On a palm-sized indoor quadcopter, a camera and its recorder must stand upright over the middle, keep their aim in flight, and come out by hand for repair. The part that holds them rests on three 2.8 mm posts, 18.4 mm from the centre at left, right and nose, each taking an M1.4 x 5 screw from above. The lens looks forward through a plain 9 mm barrel, from 5.2 to 13.8 mm ahead of the centre. Its 0.8 mm board has its front face 4 mm ahead of the centre; the recorder board's front face is 1.3 mm behind it. Below the lens axis, both boards end at 12 mm and the posts at 13.5 mm; pin headers join the boards from 7.6 mm off the middle outward. Expect 17 N down as the camera is pushed in, and 10 N down through the recorder board, 8 mm off centre. The maker's moulds allow one slide; 10,000 are needed a year.

A snap that customers open again calls for a tough, springy plastic, so the clip is moulded in nylon. The one slide, from the front, forms the fork.

The fork's throat is 8.2 mm wide, so each prong springs out 0.4 mm as the 9 mm barrel passes. The cradle below is 8.85 mm and stays lightly sprung on it. Flared tips lead the barrel in.

The barrel alone would let the camera nod. A slot 6 mm high therefore holds the board's foot with 0.06 mm of play on each face, between two ribs from the fork and a backrest. The backrest is 13 mm wide, inside the headers, and its buttresses leave 1.5 mm for parts on the recorder board.

Both boards stand on the 1.5 mm plate, which takes the 10 N push. Its narrowest neck, about 3.2 mm wide, carries 7.6 N x 5.7 mm, or some 36 MPa, which is to be tested.

CAD program (CadQuery, mm):

```python
"""Camera clip. The nose points to -y, and z is 0 on the ground under the craft, 44 mm below the lens axis."""

from math import cos, radians, sin, sqrt, tan
import cadquery as cq

DRAFT_ANGLE = 0.6
DRAFT = tan(radians(DRAFT_ANGLE))
LEAD_IN = 0.3
HOLE_PITCH = 26
POST_R = HOLE_PITCH / sqrt(2)
BOARD_T = 0.8
CLIP_Z, CLIP_T = 30.5, 1.5
CLIP_TOP = CLIP_Z + CLIP_T
CLIP_EAR, CLIP_WAIST, CLIP_HOLE = 2.7, (13, -1.9), 1.8
FORK_Y, FORK_T, FORK_W, FORK_FOOT_W = -12.3, 2.6, 13.4, 12.2
COVE_R = 2.6  # the fork blends into the nose over its whole width
PRONG_BLEND, PRONG_ROUND = 3, 0.5
THROAT_W, THROAT_Z = 8.2, 48.6
CRADLE_GRIP = 0.15  # the prongs stay sprung on the lens holder
PRONG_TIP, PRONG_HEEL = (6.1, 52.8), (7.5, 51.4)
SHELF_W, SHELF_Y, SHELF_R = 19, 2.7, 1  # both boards stand on it, and it takes the push on the recorder board
SLOT_H, SLOT_PLAY = 6, 0.06  # the camera board's foot stands between two ribs and a backrest, which keep its aim
RIB_X, RIB_T = 4.2, 1.1
REST_W, REST_T, REST_DEPTH = 13, 1.4, 2.9  # with three buttresses, it stays clear of the recorder's parts
LENS_Z = 44
CAMERA_Y = -3.2
HOLDER_D = 9


def polar(radius, angle, center=(0, 0)):
    """The point at an angle on a circle."""
    return center[0] + radius * cos(radians(angle)), center[1] + radius * sin(radians(angle))


def plate(height):
    """V-shaped plate with an ear on each of three posts, and a shelf under the boards."""
    side, nose = (POST_R, 0), (0, -POST_R)
    corner = (SHELF_W / 2 - SHELF_R, SHELF_Y - SHELF_R)
    return (
        cq.Workplane("XY", origin=(0, 0, CLIP_Z))
        .moveTo(0, -POST_R - CLIP_EAR)
        .threePointArc(polar(CLIP_EAR, -62.5, nose), polar(CLIP_EAR, -35, nose))
        .spline(
            [(5.2, -15.4), (7.3, -11.8), (10.4, -7.2), (15, -4.5), polar(CLIP_EAR, -65, side)],
            tangents=[polar(1, 55), polar(1, 25)],
            includeCurrent=True,
        )
        .threePointArc(polar(CLIP_EAR, 35, side), polar(CLIP_EAR, 135, side))
        .spline(
            [CLIP_WAIST, (SHELF_W / 2, SHELF_Y - SHELF_R)],
            tangents=[polar(1, 225), (0, 1)],
            includeCurrent=True,
        )
        .threePointArc(polar(SHELF_R, 45, corner), (SHELF_W / 2 - SHELF_R, SHELF_Y))
        .lineTo(0, SHELF_Y)
        .close()
        .extrude(height)
        .mirror("YZ", union=True)
        .polarArray(POST_R, 180, 180, 3)
        .circle(CLIP_HOLE / 2)
        .cutThruAll()
    )


def fork_section():
    """The fork seen from the front: a cradle for the lens holder, a throat that it snaps through, and flared tips that lead it in."""
    side, cradle, throat = FORK_W / 2, (HOLDER_D - CRADLE_GRIP) / 2, THROAT_W / 2
    return (
        cq.Workplane("XZ")
        .moveTo(0, LENS_Z - cradle)
        .threePointArc((cradle, LENS_Z), (throat, LENS_Z + sqrt(cradle ** 2 - throat ** 2)))
        .lineTo(throat, THROAT_Z)
        .lineTo(*PRONG_TIP)
        .lineTo(*PRONG_HEEL)
        .lineTo(side - 0.5, THROAT_Z)
        .lineTo(side, LENS_Z + 2)
        .lineTo(side, LENS_Z - cradle)
        .lineTo(FORK_FOOT_W / 2, CLIP_TOP)
        .lineTo(0, CLIP_TOP)
        .close()
        .extrude(POST_R)
        .edges("|Y")
        .filter(lambda e: e.Center().x > cradle and LENS_Z + 1 < e.Center().z < THROAT_Z + 0.1)
        .fillet(PRONG_BLEND)
        .edges("|Y")
        .filter(lambda e: e.Center().z > PRONG_HEEL[1] - 0.1)
        .fillet(PRONG_ROUND)
        .mirror("YZ", union=True)
    )


def fork_half(z):
    """Half the fork's thickness at a height."""
    return FORK_T / 2 + DRAFT * (LENS_Z - z)


def slot_side(way, depth):
    """Seen from the side: what stands before the camera board's foot (way -1) or behind it (1), drafted and with a lead-in."""
    face, top, lean = CAMERA_Y - BOARD_T / 2 + way * (BOARD_T / 2 + SLOT_PLAY), CLIP_TOP + SLOT_H, DRAFT * SLOT_H
    return cq.Workplane("YZ").polyline([
        (face, CLIP_TOP), (face + way * lean, top - 2 * LEAD_IN), (face + way * (lean + 1.5 * LEAD_IN), top),
        (face + way * (depth - lean), top), (face + way * depth, CLIP_TOP),
    ]).close()


def slot_wall(way, depth, width):
    """A rib or wall of the camera board's slot, on the middle line."""
    foot, top = width / 2, width / 2 - DRAFT * SLOT_H
    front = (
        cq.Workplane("XZ")
        .polyline([(foot, CLIP_TOP), (top, CLIP_TOP + SLOT_H), (-top, CLIP_TOP + SLOT_H), (-foot, CLIP_TOP)])
        .close()
        .extrude(POST_R, both=True)
    )
    return slot_side(way, depth).extrude(width, both=True).intersect(front)


# Fork, drafted front and back, and the cove that blends it into the nose
section = fork_section()
fork = (
    cq.Workplane("YZ")
    .polyline([(FORK_Y + way * fork_half(z), z)
               for way, z in ((-1, CLIP_TOP), (1, CLIP_TOP), (1, PRONG_TIP[1]), (-1, PRONG_TIP[1]))])
    .close()
    .extrude(FORK_W, both=True)
    .intersect(section)
)
face = FORK_Y - fork_half(CLIP_TOP + COVE_R)
cove = (
    cq.Workplane("YZ")
    .moveTo(face, CLIP_TOP + COVE_R)
    .sagittaArc((face - COVE_R, CLIP_TOP), COVE_R / 4)
    .lineTo(FORK_Y, CLIP_TOP)
    .lineTo(FORK_Y, CLIP_TOP + COVE_R)
    .close()
    .extrude(FORK_W, both=True)
    .intersect(section)
    .intersect(plate(CLIP_T + COVE_R))
)
clip = plate(CLIP_T).union(fork).union(cove)

# Slot for the camera board: two ribs from the fork, and a backrest with its buttresses
rib = slot_wall(-1, CAMERA_Y - BOARD_T - FORK_Y, RIB_T)
for x in (-RIB_X, RIB_X):
    clip = clip.union(rib.translate((x, 0, 0)))
clip = clip.union(slot_wall(1, REST_T, REST_W))
buttress = slot_wall(1, REST_DEPTH, RIB_T)
for i in (-1, 0, 1):
    clip = clip.union(buttress.translate((i * (REST_W / 2 - RIB_T / 2), 0, 0)))

result = clip
```
